- This spindle joins the faceplate of a CNC rotary table to its bearing, worm wheel and brake. It turns endlessly at up to 33 rpm.
- Datum: the bearing's face on the faceplate side; + is toward the faceplate.
- Crossed roller bearing: bore 100 mm, from −20 to 0. Its inner ring must be clamped.
- Worm wheel: 100 mm register that presses on the bearing at −20; its floor is at −30.5.
- Brake hub: passes through the wheel with a 48 mm spigot up to −21; an O-ring on it seals at −25.
- Lip seal: 110 mm shaft, +9 to +21, slid on over the faceplate end.
- Faceplate: seats at +26, with a centring recess 48 mm across and 4.5 mm deep.
- A 40 mm way must stay open through the middle.
- Loads: 7,000 N along the axis, 250 N m held.
- Oil on the wheel side, coolant outside.
- 300 a year.

Everything here depends on diameters that run true to each other, so the spindle is turned in one piece and its outer diameters and the nose face are ground in one holding. 42CrMo4 allows the seal's track to be hardened to 54 HRC, so that the lip does not wear a groove in it.

The body steps from 100 mm in the bearing to 110 mm at the seal. The step takes the push on the faceplate: 7,000 N on about 1,160 mm² is 6 MPa. The rear end stops at −30, 0.5 mm short of the wheel's floor, so the wheel's screws clamp the bearing's inner ring and do not bottom on the spindle.

Six M8 threads on a 60 mm circle hold wheel and hub: 250/0.030 = 8.3 kN, or 1.4 kN of friction each. Eight more on 84 mm hold the faceplate, which is centred by a 48 mm spigot 4 mm high. A long cone at the nose lets the seal slip on undamaged. The 40 mm bore widens to 48 mm at the rear for the hub.

The part in FreeCAD (millimetres):

```python
"""Rotary spindle. z runs toward the faceplate; the brief's datum, the bearing's face, is at z = 45."""

import FreeCAD as App
import Part
from FreeCAD import Vector
from math import cos, radians, sin

UP = Vector(0, 0, 1)
DOWN = Vector(0, 0, -1)


def polar(r, angle):
    return r * cos(radians(angle)), r * sin(radians(angle))


def circle(d, count, z, start=0):
    return [Vector(*polar(d / 2, start + 360 * k / count), z) for k in range(count)]


SPIGOT_PLAY = 0.04
O_RING_CONE, CONE_SLOPE = 0.7, 2  # a lead-in is twice as long as it rises
HEAD_CONE = 2.7
EDGE = 0.5
RUN_OUT = 2  # pitches of drilled hole under a thread
BORE = 40
NOSE = 71
SPIGOT = 48
HEAD_D = 110
HUB_TIP = 24
SPINDLE_END = 15
HUB_CIRCLE = 60
BEARING_D = 100
BEARING_HIGH = 45
WHEEL_THREADS = circle(HUB_CIRCLE, 6, SPINDLE_END, 30)
FACE_THREADS = circle(84, 4, NOSE, 30) + circle(84, 4, NOSE, 60)


def section():
    """Half section of a turned piece, with a chamfer or a cone at each outer corner."""
    bearing, head, bore, seat = BEARING_D / 2, HEAD_D / 2, BORE / 2, SPIGOT / 2
    spigot = (SPIGOT - SPIGOT_PLAY / 4) / 2
    top, step = NOSE + 4, HUB_TIP + 1
    points = [
        # outside, going up
        (bearing - EDGE, SPINDLE_END),
        (bearing, SPINDLE_END + EDGE),
        (bearing, BEARING_HIGH),
        (head - EDGE, BEARING_HIGH),
        (head, BEARING_HIGH + EDGE),
        (head, NOSE - CONE_SLOPE * HEAD_CONE),
        (head - HEAD_CONE, NOSE),
        (spigot, NOSE),
        (spigot, top - EDGE),
        (spigot - EDGE, top),
        # inside, going down
        (bore + EDGE, top),
        (bore, top - EDGE),
        (bore, step + EDGE),
        (bore + EDGE, step),
        (seat, step),
        (seat, SPINDLE_END + CONE_SLOPE * O_RING_CONE),
        (seat + O_RING_CONE, SPINDLE_END),
    ]
    return Part.Face(Part.makePolygon([Vector(x, 0, z) for x, z in points + points[:1]]))


def drill(at, way, d, depth, pitch):
    tools = []
    for p in at:
        tools.append(Part.makeCylinder(d / 2, depth, p, way))
        tools.append(Part.makeCylinder((d - pitch) / 2, depth + RUN_OUT * pitch, p, way))
    return tools


spindle = section().revolve(Vector(0, 0, 0), UP, 360)
result = spindle.cut(drill(WHEEL_THREADS, UP, 8, 16, 1.25) + drill(FACE_THREADS, DOWN, 8, 15, 1.25))
Part.show(result)
```
